This part ties a drone's detachable motor unit to an 8 mm carbon cross tube in a foam wing, between two rails whose inner faces are 88 mm apart, and it also holds the speed controller (24 x 52 x 12 mm, centred 75 mm behind the tube's axis) and the fixed half of the motor connector (22 x 8.4 mm, mating face 126 mm behind and 2.7 mm above that axis). The motor housing slides on from behind: its inside flats are 46.4 mm apart from 101 mm behind the tube, two M2.5 flank screws enter at 109 mm behind and 27 mm up, and a 5 mm peg points forward at 48 mm behind and 27.5 mm up. The electronics box hooks in from the front: its two toes, 3 mm wide and 13 mm either side of the middle, end 20.7 mm behind the tube with their tops 20.2 mm up, and this part must hold them down. It must carry 24 N of thrust, 0.6 N m of torque and 42 N of launch inertia, let two 4.2 mm supply leads and a signal lead pass forward, and drain rain; 300 are needed a year.

Tube, controller, connector and housing all have to line up, so I make one piece of them. Its trough, tunnel and undercuts would need a costly mould, and 300 a year suits PA12 powder printing.

An 88 mm sleeve with an 8.3 mm bore fills the space between the rails and gives the glue its length. Behind it a roofed tunnel passes the leads and holds down the box's toes, with beads on its walls for rubber grommets. A 4 mm bulkhead follows, with a 5.4 mm hole for the peg. The trough is 36 mm wide inside. It has a stop at each corner of the controller, and two posts with M2 inserts for a clamp.

The collar is 46.2 mm wide, so each flat has 0.1 mm of play, and it reaches 16 mm into the housing. The flank screws enter inserts at the shaft's height, so thrust doesn't tip the unit, and motor torque loads each with only 0.6 / 0.046 = 13 N. A cradle grips the connector by its end grooves, and a 3 mm hole drains the collar. The trough drains to it by a passage 3 mm wide and 3 mm high on the floor along each wall, through both stops and the foot of the post. Without these passages the stops and posts would leave only 0.3 mm round the controller, and rain could stand 4 mm deep, 2.7 mm above the controller's underside.

The part in FreeCAD (millimetres):

```python
"""Drive seat.

x runs to the right, y forward and z up; a station is a distance behind the aircraft's nose (y = -station). The cross tube's axis lies at station 420, z = 74.
"""

import math
import FreeCAD as App
import Part
from FreeCAD import Vector

GAP = 0.3  # round covers, and in bonded sockets
SKY = 150
CROSS_D = 8
CROSS_AT = (420, 74)
SOCKET_WALL = 1.8
RAIL_X = 45
RAIL_T = 2
TOE_REACH = 4  # room for the electronics box's toes under the tunnel's roof
TUB_DRAIN_D = 3
COWL = [(458, 22, 70, 113), (490, 26.5, 63, 120.5), (521, 27, 61, 124.5), (585, 27, 74, 128)]  # station, half width, bottom, top
COWL_WALL = 1.6
HOOD_Z = 107.5
COWL_FLAT = 23.2
FLANK_SCREW = (529, 101)
COLLAR_END = 537
COLLAR_TOP = 105
TROUGH_HALF, TROUGH_WALL, TROUGH_FLOOR, TUNNEL, TUNNEL_TOP = 19.5, 1.5, 72.5, (437, 464), 96
TROUGH_DRAIN = 3  # width and height of the rain's passage along each wall
BULKHEAD_T = 4
PEG_D = 5
PEG_Z = 101.5
GROMMET_T = 3
GROMMET_BEAD = 0.7
ESC = (24, 52, 12)
ESC_AT = (0, 495, TROUGH_FLOOR + 1.3)
CLAMP_HOLES = 15.3
PHASE_PLUG = (22, 8.4)
PHASE_AT = (546, 76.7)
PHASE_FROM = PHASE_AT[0] - 15
PHASE_TO = PHASE_AT[0] + 12
PHASE_GRIP, CRADLE_LIP = (534, 537, 1), 2  # the grooves in the socket's ends: stations and depth; how far the cradle reaches above its middle
INSERT_DEPTH = 5.2
LEAD_IN = 0.3


def at(x, station, z):
    return Vector(x, -station, z)


def block(x0, x1, front, rear, z0, z1):
    return Part.makeBox(x1 - x0, rear - front, z1 - z0, Vector(x0, -rear, z0))


def rod(start, way, d, length):
    return Part.makeCylinder(d / 2, length, start, way)


def lead_in(mouth, out, d, size=2 * LEAD_IN):
    return Part.makeCone(d / 2 + size, d / 2, size, mouth, out * -1)


def insert_hole(mouth, out, thread):
    return rod(mouth, out * -1, thread + 1, INSERT_DEPTH).fuse(lead_in(mouth, out, thread + 1, LEAD_IN))


def and_mirrored(solids):
    return [*solids, *(solid.mirror(Vector(0, 0, 0), X) for solid in solids)]


X, Y, Z = Vector(1, 0, 0), Vector(0, 1, 0), Vector(0, 0, 1)
SIDES = (1, -1)
CLAMP_POSTS = [at(side * CLAMP_HOLES, ESC_AT[1], ESC_AT[2] + ESC[2]) for side in SIDES]
PEG_ROOT = at(0, TUNNEL[1] + BULKHEAD_T, PEG_Z)
GROMMET_AT = at(0, TUNNEL[0] + TOE_REACH + GROMMET_T, (TROUGH_FLOOR + TUNNEL_TOP - TROUGH_WALL) / 2)


def cowl(wall=0.0):
    """The rear of the drive housing's body, or the room that lies `wall` inside it."""
    rings = []
    for s, half, z0, z1 in COWL[2:]:
        middle = (z0 + z1) / 2
        ellipse = Part.Ellipse(at(0, s, middle - ((z1 - z0) / 2 - wall + 0.001)), at(half - wall, s, middle), at(0, s, middle))
        rings.append(Part.Wire([ellipse.toShape(0, math.pi), ellipse.toShape(math.pi, 2 * math.pi)]))
    return Part.makeLoft(rings, True, True)


def phase_plug(front, rear, grow=0.0):
    """The section of the motor's connector between two stations."""
    width, height = (size + 2 * grow for size in PHASE_PLUG)
    r, z = height / 2, PHASE_AT[1]
    c = width / 2 - r
    outline = Part.Wire([
        Part.LineSegment(at(-c, front, z - r), at(c, front, z - r)).toShape(),
        Part.Arc(at(c, front, z - r), at(c + r, front, z), at(c, front, z + r)).toShape(),
        Part.LineSegment(at(c, front, z + r), at(-c, front, z + r)).toShape(),
        Part.Arc(at(-c, front, z + r), at(-c - r, front, z), at(-c, front, z - r)).toShape(),
    ])
    return Part.Face(outline).extrude(Vector(0, front - rear, 0))


def phase_grips(play=0.0):
    """The grooves in both ends of the controller's socket."""
    front, rear, depth = PHASE_GRIP
    return and_mirrored([block(PHASE_PLUG[0] / 2 - depth + play, PHASE_PLUG[0], front + play, rear - play, 0, SKY)])


def drive_drain():
    return rod(at(0, COWL[2][0] + 5, 0), Z, TUB_DRAIN_D, TROUGH_FLOOR + 1)


def make_drive_seat():
    """On the cross spar between the rails: a tunnel for the leads, a trough for the controller, a cradle for its socket, and the collar that the housing slides onto."""
    half, inner, bottom = RAIL_X - RAIL_T / 2, TROUGH_HALF - TROUGH_WALL, TROUGH_FLOOR - 2
    mouth, flat = COWL[2][0], COWL_FLAT - 0.1
    part = rod(at(-half, *CROSS_AT), X, CROSS_D + 2 * SOCKET_WALL, 2 * half)
    side_view = [(CROSS_AT[0], bottom), (mouth + 2, bottom), (mouth + 2, HOOD_Z - GAP), (TUNNEL[1], HOOD_Z - GAP),
                 (TUNNEL[1], TUNNEL_TOP), (TUNNEL[0], TUNNEL_TOP), (CROSS_AT[0], CROSS_AT[1] + 5)]
    outline = Part.makePolygon([at(-TROUGH_HALF, station, z) for station, z in side_view + side_view[:1]])
    part = part.fuse(Part.Face(outline).extrude(X * (2 * TROUGH_HALF)))
    part = part.cut(block(-flat, flat, mouth, COLLAR_END, 0, PHASE_AT[1]))
    part = part.fuse(cowl(COWL_WALL + GAP).common(block(-flat, flat, mouth, COLLAR_END, 0, COLLAR_TOP)))
    part = part.cut(block(-inner, inner, CROSS_AT[0] + 6, COLLAR_END, TROUGH_FLOOR, TUNNEL_TOP - TROUGH_WALL))
    part = part.cut(block(-inner, inner, TUNNEL[1] + BULKHEAD_T, COLLAR_END, TROUGH_FLOOR, SKY))
    for way in SIDES:  # the grommets snap in between two beads on each wall
        part = part.fuse(and_mirrored([rod(Vector(inner, GROMMET_AT.y + way * (GROMMET_T / 2 + GROMMET_BEAD), TROUGH_FLOOR), Z, 2 * GROMMET_BEAD, TUNNEL_TOP - TROUGH_WALL - TROUGH_FLOOR)]))
    part = part.cut([rod(PEG_ROOT, Y, PEG_D + 0.4, BULKHEAD_T), lead_in(PEG_ROOT, Y * -1, PEG_D + 0.4)])
    part = part.fuse(phase_plug(PHASE_FROM, PHASE_AT[0] - 3, TROUGH_WALL).common(block(-inner, inner, mouth, PHASE_TO, 0, PHASE_AT[1] + CRADLE_LIP)))
    part = part.cut(phase_plug(PHASE_FROM, PHASE_AT[0], 0.1).cut(phase_grips(0.1)))
    part = part.cut(drive_drain())
    part = part.cut(block(-inner, inner, CROSS_AT[0], TUNNEL[0], CROSS_AT[1] + CROSS_D / 2 + SOCKET_WALL + GAP, SKY))
    for side, post in zip(SIDES, CLAMP_POSTS):
        end = ESC_AT[1] + side * (ESC[1] / 2 + GAP + TROUGH_WALL / 2)  # a stop at each corner of the controller
        part = part.fuse(and_mirrored([block(ESC[0] / 2 - 3, inner, end - TROUGH_WALL / 2, end + TROUGH_WALL / 2, TROUGH_FLOOR, TROUGH_FLOOR + 4)]))
        part = part.fuse(rod(post, Z * -1, 6, post.z - bottom))
        part = part.cut([insert_hole(post, Z, 2), insert_hole(at(side * flat, *FLANK_SCREW), X * side, 2.5)])
    # rain runs aft past the controller, through the stops and the feet of the posts
    part = part.cut(and_mirrored([block(inner - TROUGH_DRAIN, inner, TUNNEL[1], mouth + 2, TROUGH_FLOOR, TROUGH_FLOOR + TROUGH_DRAIN)]))
    part = part.cut(rod(at(-half, *CROSS_AT), X, CROSS_D + GAP, 2 * half))
    part = part.cut([lead_in(at(side * half, *CROSS_AT), X * side, CROSS_D + GAP) for side in SIDES])
    return part.removeSplitter()


result = make_drive_seat()
Part.show(result)
```
